A touch computer stands on the chest of a reception robot. This part frames its glass and hides its edges and mount. Datum: centre of the housing's front face, depths measured rearward.

- Computer: body 440 × 200 mm, from 2.5 to 24.5 mm deep. Its glass, 424 × 189 mm, stands forward to 0.5 mm.
- Behind it, mounting plates reach 28.5 mm deep and should not show from the side.
- The mount has a flange at each end. At 15.5 mm depth their outer faces lie at x ±249.2, and they lean 3 degrees, wider to the rear. Each has pilots for 2.9 mm tapping screws at y ±65, at the same depth.
- The robot's chest lies about 40 mm deep at the top edge.
- Visitors touch and lean on the rim; staff wipe it.
- Needed: 100 a year, painted.

The piece is a shallow tray with a window, which suits sheet forming: one simple tool for 100 a year, then a router for the openings. I use ABS with a 2.5 mm wall, so the inner side of its front lies on the face of the computer's body.

The sides lean 3 degrees. That lets the tray leave its tool and matches the mount's flanges, with 0.1 mm of play. The front measures 502 × 212 mm, which leaves 3.5 mm above and below the computer's body. At 31 mm deep the sides cover the mounting plates by 2.5 mm and still clear the chest.

The window is 426 × 191 mm, a 1 mm gap all round the glass, with 6 mm corners. The glass lies 0.5 mm below the rim. The front edges are rounded to 5.5 mm for visitors' hands. Two 3.4 mm holes in each end take the screws, so none show from the front.

The rim and top side alone are too weak for a hand that leans on them. Over the 426 mm window they form an angle of 10.5 × 31 × 2.5 mm, with I = 585 mm⁴. With E = 2300 MPa and both ends held fast, it would sink 1 mm at 192 × 2300 × 585 / 426³ = 3.3 N, and then rest on the glass's edge. So I bond an ABS strip 3.5 mm thick, 10 mm wide and 400 mm long inside the top and the bottom side, from 6 mm depth rearward. It meets the computer's body after 0.3 mm, before the rim reaches the glass.

CAD program (CadQuery, mm):

```python
"""Screen housing."""

import math
import cadquery as cq

HOUSING, HOUSING_DEPTH, HOUSING_WALL, HOUSING_DRAFT = (502, 212), 31, 2.5, 3
GLASS, GLASS_CORNER = (426, 191), 6
STRIP, STRIP_DEPTH = (400, 10, 3.5), 6  # bonded strips that rest on the computer's body: length, width, thickness; where they begin
CLEAR = {3: 3.4, 4: 4.5, 5: 5.5, 6: 6.6, 8: 9, 10: 11}  # clearance holes, by screw size
SIDES = (0, 180)  # the robot's left, then its right


def rounded(length, width, radius):
    return cq.Sketch().rect(length, width).vertices().fillet(radius)


def housing_form(depth, deep=HOUSING_DEPTH):
    """The screen housing's body, a depth under its skin."""
    spread = 2 * deep * math.tan(math.radians(HOUSING_DRAFT))
    profile = rounded(HOUSING[0] + spread - 2 * depth, HOUSING[1] + spread - 2 * depth, 9 + spread / 2 - depth)
    return (
        cq.Workplane("XY", origin=(0, 0, -deep))
        .placeSketch(profile)
        .extrude(deep - depth, taper=HOUSING_DRAFT)
        .faces(">Z")
        .edges()
        .fillet(5.5 - depth)
    )


def housing_side(z):
    return HOUSING[0] / 2 - z * math.tan(math.radians(HOUSING_DRAFT))


HOUSING_SEATS = cq.Plane(
    origin=(housing_side(-HOUSING_DEPTH / 2), 0, -HOUSING_DEPTH / 2),
    xDir=(0, 1, 0),
    normal=(math.cos(math.radians(HOUSING_DRAFT)), 0, math.sin(math.radians(HOUSING_DRAFT))),
)
STRIP_Y = HOUSING[1] / 2 - HOUSING_WALL + STRIP_DEPTH * math.tan(math.radians(HOUSING_DRAFT))  # the inner face of the top side, where the strip begins

strip = (  # drawn 1 mm into the wall, to make one solid
    cq.Workplane("XY")
    .box(STRIP[0], STRIP[2] + 1, STRIP[1], centered=(True, False, False))
    .translate((0, -STRIP[2], -STRIP[1]))
    .rotate((0, 0, 0), (1, 0, 0), HOUSING_DRAFT)
    .translate((0, STRIP_Y, -STRIP_DEPTH))
)
glass = cq.Workplane("XY").placeSketch(rounded(*GLASS, GLASS_CORNER)).extrude(-HOUSING_WALL)
holes = (
    cq.Workplane(HOUSING_SEATS)
    .pushPoints([(-65, 0), (65, 0)])
    .circle(CLEAR[3] / 2)
    .extrude(-(HOUSING_WALL + 1))
)

part = housing_form(0).cut(housing_form(HOUSING_WALL))
for side in SIDES:
    part = part.union(strip.rotate((0, 0, 0), (0, 0, 1), side))
part = part.cut(glass)
for side in SIDES:
    part = part.cut(holes.rotate((0, 0, 0), (0, 0, 1), side))

result = part
```
